A rack cover hangs on spring clips and must not buzz against the drive bay while the fans run. Four of these pieces, 80,000 a year, fill the gap between cover and bay.

The gap is 3 mm when the cover is home, between two flat, parallel faces: the cover's plastic on one side, the bay's painted steel on the other. Each place on the cover offers at least 8 × 10 mm. The clips draw the cover home with only about 6 N in all, so the four together should push back with no more than 3 N. The piece stays on the cover when that is pulled off. Room air at 10 to 40 °C.

Soft foam fills a gap that varies a little and pushes back gently. The piece is 4 mm thick, so the 3 mm gap squeezes it by a quarter: enough to stay in contact, without using up its travel.

The area sets the force. At 5 × 7 mm it is 35 mm², and a soft grade that gives about 14 kPa at this squeeze pushes with 35 × 0.014 = 0.5 N. Four make 2 N, well below what the clips provide. That pressure depends on the foam and needs a test.

It is cut with a steel-rule die from self-adhesive sheet, so it sticks to the cover without a further part. The corners are rounded to 0.5 mm.

The model, in CadQuery:

```python
"""Pad."""

import cadquery as cq

CHIP_R = 0.5  # corners of the pad
PAD_L = 5
PAD_W = 7
PAD_T = 4
length = PAD_L
width = PAD_W
thickness = PAD_T
radius = CHIP_R

result = (
    cq.Workplane("XY")
    .rect(length, width)
    .extrude(thickness)
    .edges("|Z")
    .fillet(radius)
)
```
